- Fills the 8.4 mm between a carriage's underside and the bar that holds a linear motor's coils.
- Datum: mid-length; y = 0 on the screw row.
- The bar is 258 mm long and covers y −4 to 9.
- Eight M4 screws pass from the carriage into the bar, at 32 mm pitch.
- Neighbours on either side: guide blocks at y −6.5, the magnet track's edge at y 10.5.
- The coil blade on the bar has 0.6 mm of air to the magnets above and below. An even error in the 8.4 mm moves the blade by as much; a taper across the width tilts it, and the magnets reach out to y 70.5.
- Up to 103 W of motor heat should flow through to the carriage. Thrust is 435 N at peak.
- 200 a year.

Loose spacers round eight screws could set the height, but they would choke the heat. A full strip of aluminium 6061-T6 touches the bar over about 258 × 12.5 mm. Even if all 103 W went this way, the strip itself would add only 103 × 0.0084/(167 × 0.258 × 0.0125) = 1.6 K.

It is milled from bar and anodised. The 8.4 mm thickness is the size to hold, since it places the blade in the gap. Its two faces must also be parallel within 0.02 mm across the width: at the magnets' far edge a taper over 14 mm grows 70.5/14 = 5 times, so 0.02 mm already takes 0.1 of the 0.6 mm of air. The strip is 14 mm wide, from y −5.5 to 8.5, which leaves 1 mm to the guide blocks and 2 mm to the track. Eight plain 4.5 mm holes pass the M4 screws, and nothing else is cut into it.

CAD program (build123d, mm):

```python
"""Lower forcer strip."""

from types import SimpleNamespace
from build123d import *

LOWER = SimpleNamespace(
    name="Lower", joint="y", base_l=676, stroke=304, at=50, force=145, module_l=320, guard_l=608, guard_screws=5,
    switches=((-300, 1), (-277, -1), (284, 1)), clips=(-220, 10, 252),  # a switch: its place, and the way its ears point
    chain_r=40, chain_z=4, floor_z=0, floor_ties=(),
    carriage_l=272, block_span=192, flags=(-132, 117), box_x=-109, holder_x=17, links=17, anchor_x=6, lead_clips=(44, -32, -96),
    forcer_l=258, coils=9, head_x=112, flag="Long flag", tie="Wide cable tie", tie_span=36,
)
CLEAR = {3: 3.4, 4: 4.5, 5: 5.5, 6: 6.5, 8: 9}
FLOOR_Z = 25
SEAT_Z = 46
BLOCK_TOP = 16
DECK_Z = SEAT_Z + BLOCK_TOP
TRACK_H = 31.2
POLE = 16
GAP_Z = FLOOR_Z + TRACK_H / 2
BAR_H = 26
STRIP_T = DECK_Z - GAP_Z - BAR_H / 2
STRIP_W, STRIP_SCREW_Y = 14, 5.5


def row(pitch, count):
    return [(i - (count - 1) / 2) * pitch for i in range(count)]


def grid(xs, ys):
    return [(x, y) for x in xs for y in ys]


def forcer_screws(stage):
    return row(2 * POLE, stage.forcer_l // (2 * POLE))


def level(points, z):
    return Locations(*[(x, y, z) for x, y in points])


stage = LOWER

with BuildPart() as part:
    with Locations((0, -STRIP_SCREW_Y, 0)):
        Box(stage.forcer_l, STRIP_W, STRIP_T, align=(Align.CENTER, Align.MIN, Align.MIN))
    with level(grid(forcer_screws(stage), [0]), STRIP_T):
        Hole(CLEAR[4] / 2)

result = part.part
```
